When its robot moves, a floating welding gun is held by air against a stop, and this shaft carries that stop across the gun's frame. The worst push is 3,400 N, square to the shaft at its middle. Measured from the middle, a steel collar with a 20 mm bore sits in each side plate from 57 to 75.7 mm. Outside each collar come a 6 mm washer and an M20 locknut, 24 mm high. An insulating sleeve with a 28 mm bore, 56 mm long, must sit centred on the shaft and be bonded there. Output is 60 guns a year.

Between the collars' middles the shaft spans 133 mm, so 3,400 N at the centre bends it with 3,400 x 133 / 4 = 113 N m. At 28 mm diameter that is 53 MPa, light work for C45.

The steps place everything. A band of 32 mm on one side ends 28 mm from the middle; the sleeve slides on from the other end and stops there, centred. Shoulders at 57 mm on both sides meet the collars, so the nuts clamp collars and shaft into one piece with the frame.

Outside the shoulders it is 19.95 mm for the collars, then M20, with a relief before each thread. The ends stand at 108.7 mm, 3 mm past the nuts. At 217 mm long it is turned against the tailstock, hence a centre hole in each end. The holes' mouths are 60° cones like the lathe centre itself, 11 mm wide and 5.2 mm deep. In a common 90° countersink, 3 mm deep at the same mouth, the centre would bear only on the edge of the 5 mm pilot.

The part in build123d (millimetres):

```python
"""Stop shaft."""

from math import radians, tan
from typing import NamedTuple
from build123d import *

SLIP, LEAD = 0.05, 0.5  # running play or glue line, lead-in chamfer
DRILL_POINT = 118
LATHE_CENTRE = 60  # degrees, the cone that a centre hole's mouth must fit
STOP_CENTRE = (5, 10, 11)
M20 = (20, 2.5)
PLATE_T, PLATE_GAP = 12.7, 114
PLATE_IN = PLATE_GAP / 2
PLATE_OUT = PLATE_IN + PLATE_T
COLLAR_T = 6
STOP_WASHER = (21, 50, 6)
STOP_NUT_T = 27
STOP_D = 28
STOP_SHOULDER_D = 32
STOP_SLEEVE_L = 56
RELIEF_L = 3
STOP_END = PLATE_OUT + COLLAR_T + STOP_WASHER[2] + STOP_NUT_T


def outline(corners, plane=Plane.XY):
    """A sketch through corners (x, y), or (x, y, radius) where they are rounded."""
    with BuildSketch(plane) as sketch:
        Polygon(*[c[:2] for c in corners], align=None)
        for x, y, r in (c for c in corners if len(c) == 3):
            fillet(sketch.vertices().sort_by_distance((x, y, 0))[0], r)
    return sketch.sketch


def half_section(corners, plane=Plane.XY):
    """The sketch of a turned shape about the plane's z: corners (diameter, z), or (diameter, z, chamfer)."""
    points = []
    for before, corner, after in zip(corners[-1:] + corners, corners, corners[1:] + corners[:1]):
        here = Vector(corner[0] / 2, corner[1])
        if len(corner) == 3:
            points += [here + (Vector(c[0] / 2, c[1]) - here).normalized() * corner[2] for c in (before, after)]
        else:
            points.append(here)
    return outline([(p.X, p.Y) for p in points], Plane(plane.origin, plane.x_dir, -plane.y_dir))


def turn(corners, plane=Plane.XY, mode=Mode.ADD):
    revolve(half_section(corners, plane), Axis(plane.origin, plane.z_dir), mode=mode)


def point_of(d):
    return d / 2 / tan(radians(DRILL_POINT / 2))


class Bore(NamedTuple):
    """A drilled hole, which may be tapped, reamed or countersunk."""

    at: tuple
    along: tuple
    d: float
    depth: float
    thread: tuple = None
    tap_depth: float = 0
    reamed: bool = False
    sink: float = 0
    sink_angle: float = 90


def centre_holes(end, size):
    return [Bore((0, 0, s * end), (0, 0, -s), *size[:2], sink=size[2], sink_angle=LATHE_CENTRE) for s in (1, -1)]


def bore_room(b):
    mouth = b.thread[0] if b.thread else b.d
    wall = [(b.sink, 0), (mouth, (b.sink - mouth) / 2 / tan(radians(b.sink_angle / 2)))] if b.sink else [(mouth, 0)]
    if b.thread:
        wall += [(mouth, b.tap_depth), (b.d, b.tap_depth)]
    with BuildPart() as room:
        turn([(0, -1), (wall[0][0], -1), *wall, (b.d, b.depth), (0, b.depth + point_of(b.d))])
    return room.part.moved(Location(Plane(b.at, z_dir=b.along)) * Rot(0, 0, 45))


def drill(*bores):
    add([bore_room(b) for b in bores], mode=Mode.SUBTRACT)


STOP_THREAD_START = PLATE_OUT + COLLAR_T + RELIEF_L + 1

journal, relief, band = M20[0] - SLIP, M20[0] - 1.5 * M20[1], STOP_SLEEVE_L / 2
end = [(journal, PLATE_IN), (journal, STOP_THREAD_START - 5), (relief, STOP_THREAD_START - 5), (relief, STOP_THREAD_START), (M20[0], STOP_THREAD_START), (M20[0], STOP_END, 1.5), (0, STOP_END)]
with BuildPart() as part:
    turn([*[(c[0], -c[1], *c[2:]) for c in reversed(end)], (STOP_SHOULDER_D, -PLATE_IN, LEAD), (STOP_SHOULDER_D, -band), (STOP_D - SLIP, -band), (STOP_D - SLIP, PLATE_IN, LEAD), *end])
    drill(*centre_holes(STOP_END, STOP_CENTRE))

result = part.part
```
